While parts are debound in a furnace, binder vapour must leave the box that holds them, pass the rear insulation, and enter a duct outside. This part is the passage.

Distances run backward from the rear face of the chamber's hard lining.
- Box wall: from -65 to -55 mm, with a 30 mm hole. The box is slid on and off by hand for every batch.
- Lining: -3 to 0, hole 28.5 mm.
- Insulating board: 0 to 60.4 mm, hole 32 mm.
- Steel casing: 60.4 to 62.4 mm, hole 28.5 mm.
- Duct wall: 62.4 to 65.4 mm, hole 30 mm; 44 mm of free depth behind it.
- It must stay in place without screws or glue.
- Clear bore of at least 18 mm, against clogging.
- Up to 2,000 °C at the box; vacuum, nitrogen or argon. 20 a year.

The holes in lining and casing are smaller than the board's, and that solves the fixing. A 32 mm body, 60.4 mm long, fills the hole in the board and is trapped between lining and casing. It goes in before the lining is closed.

Graphite stands the heat and matches the lining and the box. The part is turned from rod, 145.4 mm long. From the body a 28 mm nose runs forward 65 mm, to end level with the inner face of the box wall, so vapour enters it and not the insulation. The box hole has 1 mm of play round it, and a 2 mm chamfer on the tip guides the box on. The 28 mm tail is 20 mm long and ends 15 mm inside the duct, so that condensate drips clear of the casing.

The 20 mm bore leaves a 4 mm wall at nose and tail. It is drilled from both ends, since it is seven diameters deep.

The model, in FreeCAD:

```python
"""Dewax nozzle. Its body lies between the rear liner and the casing; the muffle slides over its nose."""

import FreeCAD as App
import Part
from FreeCAD import Vector

ZONE_Y = 160
ZONE_LENGTH = 430
FELT = 30
FOIL = 0.4
ZONE_END = ZONE_Y + ZONE_LENGTH
CASING_END = ZONE_END + 2 * FELT + FOIL
MUFFLE_Y = 210
MUFFLE_BACK = (315, 10)
DEWAX_BORE, DEWAX_D, DEWAX_BODY, DEWAX_TAIL, DEWAX_LEAD = 20, 28, 32, 20, 2  # a graphite nozzle through the rear insulation
DEWAX_NOSE = ZONE_END - MUFFLE_Y - MUFFLE_BACK[0]

body = CASING_END - ZONE_END
length = DEWAX_NOSE + body + DEWAX_TAIL
start = Vector(0, 0, -DEWAX_NOSE)

part = Part.makeCylinder(DEWAX_D / 2, length, start)
nose_edge = min(part.Edges, key=lambda e: e.CenterOfMass.z)
part = part.makeChamfer(DEWAX_LEAD, [nose_edge])
part = part.fuse(Part.makeCylinder(DEWAX_BODY / 2, body)).removeSplitter()
part = part.cut(Part.makeCylinder(DEWAX_BORE / 2, length, start))

result = part
Part.show(result)
```
